This plate carries a robot arm along a beam. Datum: its back face; x along the beam, y up from the beam's middle.

- Behind: four guide blocks centred at x −720 and −130, y ±165, 86 mm high, each with M12 threads at ±30. The upper two locate the plate in height.
- In front: the shoulder housing, with M16 threads at x −480, −390, −300 and y −233, 13; 12 mm dowels at (−435, −233) and (−345, 13).
- Travel gearbox at (−30, 0): 140 mm spigot, flange screws M10 on a 206 mm circle, 2 mm of height adjustment.
- Buffers strike both ends at y 0 with 63 kN.
- Two electrical boxes and a cable post sit on the upper front. The boxes take M6 threads at (−575, 187), (−495, 187), (−427, 213) and (−317, 213), the post M8 at x −272 and −164, y 153 and 237.
- Also in front: M6 threads at (−64, −135) and (−18, −135) for the block whose screw pushes the gearbox up, and M8 at (−263, 80) for the earth lead.
- Also behind: M10 threads at (−116, 0) for the axle of the felt pinion that oils the drive pinion, and at (−240, −30) for its lubricator.
- A 10 mm setting pin passes through the plate at (−775, 105) into the beam, to zero the travel.
- Peak moment from the arm: 8 kN m about x.
- At most 950 mm long. Keep it light: it accelerates at up to 11 m/s².
- 60 a year.

The plate must be flat on both faces, stiff and light. I choose 35 mm 6061-T6: plasma-cut oversize, then faced and routed on both sides.

The arm's moment enters through screw rows 246 mm apart and leaves at the rails 330 mm apart. At the row y 13 it bends the plate with 8 / 0.33 × 0.152 = 3.7 kN m. Over a 500 mm width less three 26 mm counterbores that is about 43 MPa.

The main field is 800 × 520 mm; a lobe at the right end, 236 mm high, surrounds the gearbox and brings the length to 888 mm. The gearbox seat is a slot 140 wide and 142 high, so the mesh can be set.

Four 12 mm dowels in the back rest on top of the upper blocks and take the weight. The shoulder has one round dowel hole and one slot, so their spacing may scatter. Block screws are sunk from the front, shoulder screws from the back. Each end has two M10 threads for a steel striker.

The model, in build123d:

```python
"""Carriage plate."""

import math
from typing import NamedTuple
from build123d import *

X, Y, Z = Vector(1, 0, 0), Vector(0, 1, 0), Vector(0, 0, 1)
DOWN = (Align.CENTER, Align.CENTER, Align.MAX)
PITCH = {3: 0.5, 4: 0.7, 5: 0.8, 6: 1, 8: 1.25, 10: 1.5, 12: 1.75, 16: 2, 20: 2.5, 24: 3}
CLEAR = {3: 3.4, 4: 4.5, 5: 5.5, 6: 6.6, 8: 9, 10: 11, 12: 13.5, 16: 17.5, 20: 22, 24: 25}
SINK = {4: 8, 5: 10, 6: 11, 8: 14, 10: 18, 12: 20, 16: 26}
LEAD = 0.5
PLAY = 0.04
DRILL_POINT = 0.3  # its length, in diameters
EDGE_BREAK = 0.25  # on the plate's cut edges
SLOT_RUN = 2  # a dowel's slot is so much longer than wide


def ring(d, count, start=0):
    return [polar(d / 2, start + 360 * k / count) for k in range(count)]


def polar(r, angle):
    return r * math.cos(math.radians(angle)), r * math.sin(math.radians(angle))


def corners(x, y, about=(0, 0)):
    return [(about[0] + i * x, about[1] + j * y) for i, j in ((-1, -1), (1, -1), (1, 1), (-1, 1))]


def top(z, x=0, y=0):
    return Plane((x, y, z), X, Z)


def under(z, x=0, y=0):
    return Plane((x, y, z), X, -Z)


class Holes(NamedTuple):
    """Like holes in a face whose normal points out of the metal; sink is a counterbore's diameter and depth."""
    face: Plane
    at: list
    d: float
    depth: float
    kind: str = "drill"
    through: bool = False
    sink: tuple = ()
    pitch: float = 0
    pointed: bool = False  # it ends in the drill's point
    angle: float = 0  # the way that a slot runs

    def seats(self, frame=Location(), rise=0):
        return [frame * self.face.location * Pos(x, y, rise) for x, y in self.at]

    def heads(self, frame):
        return self.seats(frame, -self.sink[1] if self.sink else 0)

    def tails(self, frame):
        return [at * Rot(180, 0, 0) for at in self.seats(frame, -self.depth)]

    def threads(self):
        return [thread(False, self.d, self.pitch, *(self.face.from_local_coords((x, y, z)) for z in (0, -self.depth))) for x, y in self.at]


class Bore(NamedTuple):
    """A flat-bottomed seat about the origin of its face."""
    face: Plane
    d: float
    depth: float
    lead: float = LEAD

    @property
    def floor(self):
        return self.face.offset(-self.depth)


def thread(male, d, pitch, start, end):
    return {"male": male, "d": d, "pitch": pitch, "from": list(start), "to": list(end)}


def tapped(face, at, d, depth, through=False, sink=(), pitch=0):
    return Holes(face, at, d, depth, "tap", through, sink, pitch or PITCH[d])


def clear(face, at, d, depth, sunk=0):
    return Holes(face, at, CLEAR[d], depth, "drill", True, (SINK[d], sunk) if sunk else ())


def reamed(face, at, d, depth, through=False, pointed=False):
    return Holes(face, at, d, depth, "ream", through, pointed=pointed)


def slotted(face, at, d, depth, toward=(0, 0)):
    """Slots that point toward the spigot or the dowel that locates the piece: their flanks clock it, and the distance may scatter."""
    x, y = at[0]
    return Holes(face, at, d + PLAY, depth, "slot", angle=math.degrees(math.atan2(toward[1] - y, toward[0] - x)))


def hole_and_slot(face, at, d, depth, pointed=False):
    """The seats for a pair of dowels that stand in the other piece."""
    return reamed(face, at[:1], d, depth, pointed=pointed), slotted(face, at[1:], d, depth, at[0])


RAIL_Y = 165
BLOCK_W = 86
BLOCK_H = 70
BLOCK_X = (-720, -130)
BLOCK_HOLES = tapped(top(BLOCK_H), corners(30, 30), 12, 17)
MODULE = 4
PINION_TEETH = 25
FELT_TEETH = 18
PINION_X = -30
GEARBOX_PILOT = 140
CARRIAGE_X, CARRIAGE_Y, CARRIAGE_T, LOBE = (-800, 0), (-265, 255), 35, 118
STRIKER = (80, 80, 20)  # flush with the plate's front, it meets the buffer's whole face
STRIKER_AT = [(x, (CARRIAGE_T - STRIKER[1]) / 2) for x in (-12, 12)]
STRIKER_HOLES = [tapped(Plane((x, 0, CARRIAGE_T - STRIKER[1] / 2), Y * -side, X * side), STRIKER_AT, 10, 24) for x, side in ((CARRIAGE_X[0], -1), (PINION_X + LOBE, 1))]
TRAVEL_ZERO = (-775, 105)  # at travel 0 a setting pin passes through the plate into the beam
CARRIAGE_ZERO = reamed(top(CARRIAGE_T), [TRAVEL_ZERO], 10, CARRIAGE_T, True)
SHOULDER_X = -525
SHOULDER_Y = -125
FOOT_SCREWS = [(x, y) for x in (45, 135, 225) for y in (-108, 138)]  # along the shoulder's axis and above it
FOOT_DOWELS, DOWEL = [(90, -108), (180, 138)], (12, 30)
CARRIAGE_BACK = under(0, SHOULDER_X, SHOULDER_Y)
BLOCK_DOWELS = reamed(under(0), [(x + dx, -RAIL_Y - (BLOCK_W + DOWEL[0]) / 2) for x in BLOCK_X for dx in (-15, 35)], DOWEL[0], 21, pointed=True)  # the plate hangs on the upper blocks' datum flanks
GEARBOX_SEAT = Bore(top(CARRIAGE_T, PINION_X), GEARBOX_PILOT, CARRIAGE_T)
GEARBOX_HOLES = tapped(GEARBOX_SEAT.face, ring(206, 4, 15) + ring(206, 4, -15), 10, 22)
MESH_SLIDE = 2
PUSH_HOLES = tapped(top(CARRIAGE_T, PINION_X - 12, -135), [(-22, 0), (24, 0)], 6, 14)
BOARD_BOX_AT, POWER_BOX_AT = (-535, 152), (-372, 275)  # the board box stays clear of the arm with the shoulder's buffer crushed
BOARD_BOX_FIX, POWER_BOX_FIX = [(-40, 35), (40, 35)], [(-55, -62), (55, -62)]
BOX_HOLES = tapped(top(CARRIAGE_T), [(a + x, b + y) for (a, b), fix in ((BOARD_BOX_AT, BOARD_BOX_FIX), (POWER_BOX_AT, POWER_BOX_FIX)) for x, y in fix], 6, 14)
POST_AT = (-218, 195)
POST_FIX = corners(54, 42)
POST_HOLES = tapped(top(CARRIAGE_T, *POST_AT), POST_FIX, 8, 18)
CARRIAGE_EARTH = tapped(top(CARRIAGE_T), [(-263, 80)], 8, 16)
CARRIAGE_FRONT_HOLES = [clear(top(CARRIAGE_T), [(x + a, y + b) for x in BLOCK_X for y in (-RAIL_Y, RAIL_Y) for a, b in BLOCK_HOLES.at], 12, CARRIAGE_T, 13),
                        GEARBOX_HOLES, BOX_HOLES, POST_HOLES, PUSH_HOLES, CARRIAGE_EARTH, CARRIAGE_ZERO]
FOOT_DOWEL_HOLE, FOOT_DOWEL_SLOT = hole_and_slot(top(CARRIAGE_T, SHOULDER_X, SHOULDER_Y), FOOT_DOWELS, DOWEL[0], DOWEL[1] / 2 + 1, pointed=True)
FELT_X = PINION_X - MODULE * (PINION_TEETH + FELT_TEETH) / 2
OILER_HOLES = tapped(under(0), [(FELT_X, 0), (-240, 30)], 10, 18)
CARRIAGE_BACK_HOLES = [clear(CARRIAGE_BACK, [(x, -y) for x, y in FOOT_SCREWS], 16, CARRIAGE_T, 17), OILER_HOLES, BLOCK_DOWELS]


def outline(points):
    """A sketch through corners (x, y) or (x, y, radius)."""
    with BuildSketch() as sketch:
        with BuildLine():
            Polyline(*[p[:2] for p in points], close=True)
        make_face()
        for x, y, radius in (p for p in points if len(p) > 2):
            fillet(sketch.vertices().sort_by_distance((x, y, 0))[0], radius)
    return sketch.sketch


def spun(points, at=Plane.XY):
    """A solid of revolution about the plane's normal, through corners (r, z) or (r, z, radius)."""
    with BuildPart() as part:
        with BuildSketch(Plane(at.origin, at.x_dir, -at.y_dir)):
            add(outline(points))
        revolve(axis=Axis(at.origin, at.z_dir))
    return part.part


def slot_outlines(slots):
    with BuildSketch() as slot:
        SlotCenterToCenter(SLOT_RUN, slots.d, rotation=slots.angle)
    return [at * slot.face() for at in slots.seats()]


def drill(*sets):
    for holes in sets:
        if holes.kind == "slot":
            extrude(slot_outlines(holes), holes.depth, dir=-holes.face.z_dir, mode=Mode.SUBTRACT)
            continue
        with Locations(*holes.seats()):
            Cylinder(holes.d / 2, holes.depth, align=DOWN, mode=Mode.SUBTRACT)
            if holes.sink:
                Cylinder(holes.sink[0] / 2, holes.sink[1], align=DOWN, mode=Mode.SUBTRACT)
        if holes.pointed:
            d, floor = holes.d, -holes.depth
            add([spun([(0, 0), (0, floor - DRILL_POINT * d), (d / 2, floor), (d / 2, 0)], Plane(at)) for at in holes.seats()], mode=Mode.SUBTRACT)


def carriage_outline():
    (left, right), (low, high), tip = CARRIAGE_X, CARRIAGE_Y, PINION_X + LOBE
    return outline([(left, low, 15), (right, low, 15), (right, -LOBE, 20), (tip, -LOBE, 55), (tip, LOBE, 55), (right, LOBE, 20), (right, high, 15), (left, high, 15)])


def gearbox_slot():
    with BuildSketch() as slot:
        with Locations((PINION_X, 0)):
            SlotCenterToCenter(MESH_SLIDE, GEARBOX_PILOT, rotation=90)
    return slot.sketch


def frame(origin, x, z):
    return Plane(origin, x, z).location


with BuildPart() as part:
    extrude(carriage_outline(), CARRIAGE_T, dir=Z)
    chamfer(part.edges().filter_by(Plane.XY), EDGE_BREAK)
    extrude(gearbox_slot(), CARRIAGE_T, dir=Z, mode=Mode.SUBTRACT)
    drill(*CARRIAGE_FRONT_HOLES, FOOT_DOWEL_HOLE, FOOT_DOWEL_SLOT, *CARRIAGE_BACK_HOLES, *STRIKER_HOLES)

result = part.part
```
